A vehicle's sheet cabinet stands on its foot, and four of these parts steady its top against the lift inside; 800 a year. The datum is an M6 thread in a flat lift plate, which ends 13 mm outward of it. The cabinet's 2 mm top rim has its underside 78 mm above the plate and begins 61 mm outward. In between, an apron on the moving deck travels up and down, its outer face 59 mm outward. At its lowest it leaves 11 mm above the plate, in a notch 60 mm wide. The rim must be centred round the apron by up to 0.7 mm, and the cabinet may turn out 1 mm too high or too low. A person leaning on it puts 50 N sideways on each part.

The part has to pass under the apron and rise outside it, which gives a Z: a foot on the plate, a web, and a flange under the rim. It is laser cut from 3 mm S235 and folded twice, and the flange is welded to the rim.

It is 50 mm wide, so 5 mm are free on each side of the notch, and the 3 mm foot leaves 8 mm under the apron. The web's inner face is 73.5 mm outward, 14.5 mm clear of the apron.

The long flat foot also bends if the cabinet's height is 1 mm out, so the screw does not drag the rim down hard. Sideways it is strong enough: 50 N at 78 mm gives 3,900 / 75 = 52 MPa.

The hole is 7.5 mm for an M6 screw. That allows 0.75 mm each way to centre the rim.

The model, in build123d:

```python
"""Cabinet hanger. Steadies the cabinet's top, and yields to 1 mm of height. From its screw on the upper lift plate; the flange at +y is welded under the rim."""

from build123d import *

HEIGHT = 850
SKIN = 2
BRACKET_T = 3
LIFT_Z = 580
LIFT_T = 12
COLUMN_H = 166
LOWER_TOP = LIFT_Z + LIFT_T
UPPER_Z = LOWER_TOP + COLUMN_H
UPPER_TOP = UPPER_Z + LIFT_T
HANGER_Y = 137
HANGER_W = 50
HANGER_WEB = 212
HANGER_HOLE = 7.5


def bent_section(plane, thickness, *points, radius=None):
    """Section of a bent sheet along the corners of its middle line; the inside radius is one thickness."""
    with BuildSketch(plane) as section:
        with BuildLine():
            FilletPolyline(*points, radius=(radius or thickness) + thickness / 2)
        trace(line_width=thickness)
    return section.sketch


web, top = HANGER_WEB - HANGER_Y, HEIGHT - SKIN - UPPER_TOP - BRACKET_T / 2
with BuildPart() as hanger:
    extrude(bent_section(Plane.YZ, BRACKET_T, (-12, BRACKET_T / 2), (web, BRACKET_T / 2), (web, top), (web + 35, top)), HANGER_W / 2, both=True)
    Hole(HANGER_HOLE / 2)  # oversize for M6, to centre the rim on the deck

result = hanger.part
```
